In one form of a toy kit a drill turns, driven at right angles from a crown gear with 24 teeth of module 0.4. Design the gear that meets it and doubles its 29 rpm. Measured from the crown gear's axis along the drill shaft, the crown's teeth lie between 4.6 and 5.8 mm, the plain 2 mm steel shaft starts at 3.4 mm, and its first bearing starts at 8.75 mm. The crown's pitch plane passes 2.52 mm from the drill shaft's axis. If the drill jams, the torque here is 5.8 mN m. The builder pushes the gear on by hand, and it runs dry; the yearly need is 200,000.

Doubling the speed of 24 teeth takes 12. A profile shift of +0.3 puts the pitch plane at 0.4 x (6 + 0.3) = 2.52 mm from the axis, where the crown gear has it.

The piece is moulded in acetal, which runs dry, and gated on its free end. At a jam the teeth carry 5.8 / 2.4 = 2.4 N.

The shaft is plain, so the bore must grip by itself and still go on by hand. It guides the shaft with clearance, and three ribs 0.04 mm tight hold it. The ribs need length to carry the torque: they are 4.3 mm long, which sets the gear's length at 5 mm, although the crown's teeth are only 1.2 mm wide. It starts flush with the shaft's end and stops at 8.4 mm, 0.35 mm before the bearing. About 0.9 mm of acetal remains between bore and tooth root.

The model, in CadQuery:

```python
"""Drill pinion. z runs along the drill shaft from the gear's free end, 3.4 mm from the crown gear's axis; the shaft enters at z = 5."""

from math import acos, cos, degrees, pi, radians, sin, tan
import cadquery as cq


def polar(length, angle):
    return (length * cos(radians(angle)), length * sin(radians(angle)))


SLIM_DRAFT = 0.6
LEAD = 0.3  # lead-in of pegs and sockets
GRIP, SLIP = 0.04, 0.14  # ribs are so much tighter than the steel shaft that they hold, and the hole between them so much wider
GRIP_W = 0.25
MODULE = 0.4
PRESSURE_ANGLE = 20
SHIFT = 0.3  # plus on pinions, minus on wheels
BACKLASH = 0.08
DRILL_TEETH = 12
DRILL_PINION_L = 5
SOCKET_GRIP_L = 4
SHAFT_D = 2


def socket(d, depth, reach, grip, tight, crest):
    """The room of a push fit along z for a peg that goes in so far: a drafted bore that pilots it, and three pointed ribs that grip its end.
    The boss springs between the ribs, so that they last through rebuilding."""
    start, r, mouth = reach - LEAD - grip, (d - tight) / 2, (d + SLIP) / 2 + depth * tan(radians(SLIM_DRAFT))
    bore = (
        cq.Workplane("XZ")
        .polyline([(0, 0), (mouth + LEAD, 0), (mouth, LEAD), ((d + SLIP) / 2, depth), (0, depth)])
        .close()
        .revolve(360, (0, 0), (0, 1))
    )
    point = r - crest / 2
    level = cq.Workplane("XY", origin=(0, 0, start))
    rib = (
        level.polyline([(point, 0), (point + 0.5, -0.5), (point + 0.5, 0.5)])
        .close()
        .extrude(depth - start)
        .cut(level.circle(r).extrude(depth - start))
    )
    for angle in (30, 150, 270):
        bore = bore.cut(rib.rotate((0, 0, 0), (0, 0, 1), angle))
    return bore


def downward(z):
    return cq.Plane(origin=(0, 0, z), xDir=(-1, 0, 0), normal=(0, 0, -1))


def teeth(count, shift, module=MODULE, backlash=BACKLASH):
    """An involute gear's outline, with a tooth on +x."""
    angle = radians(PRESSURE_ANGLE)
    pitch = module * count / 2
    base, tip, root = pitch * cos(angle), pitch + module * (1 + shift), pitch - module * (1.25 - shift)
    middle = (base + tip) / 2

    def half(r):
        lean = acos(base / r)
        return degrees((module * (pi / 2 + 2 * shift * tan(angle)) - backlash / 2) / (2 * pitch) + tan(angle) - angle - tan(lean) + lean)

    step = 360 / count
    sketch = cq.Workplane("XY").moveTo(*polar(root, -half(base)))
    for a in (k * step for k in range(count)):
        sketch = (
            sketch.lineTo(*polar(base, a - half(base)))
            .threePointArc(polar(middle, a - half(middle)), polar(tip, a - half(tip)))
            .threePointArc(polar(tip, a), polar(tip, a + half(tip)))
            .threePointArc(polar(middle, a + half(middle)), polar(base, a + half(base)))
            .lineTo(*polar(root, a + half(base)))
            .threePointArc(polar(root, a + step / 2), polar(root, a + step - half(base)))
        )
    return sketch.close()


shaft_socket = socket(SHAFT_D, DRILL_PINION_L, DRILL_PINION_L, SOCKET_GRIP_L, GRIP, GRIP_W)

result = (
    teeth(DRILL_TEETH, SHIFT)
    .extrude(DRILL_PINION_L)
    .cut(cq.Workplane(obj=shaft_socket.val().moved(cq.Location(downward(DRILL_PINION_L)))))
)
```
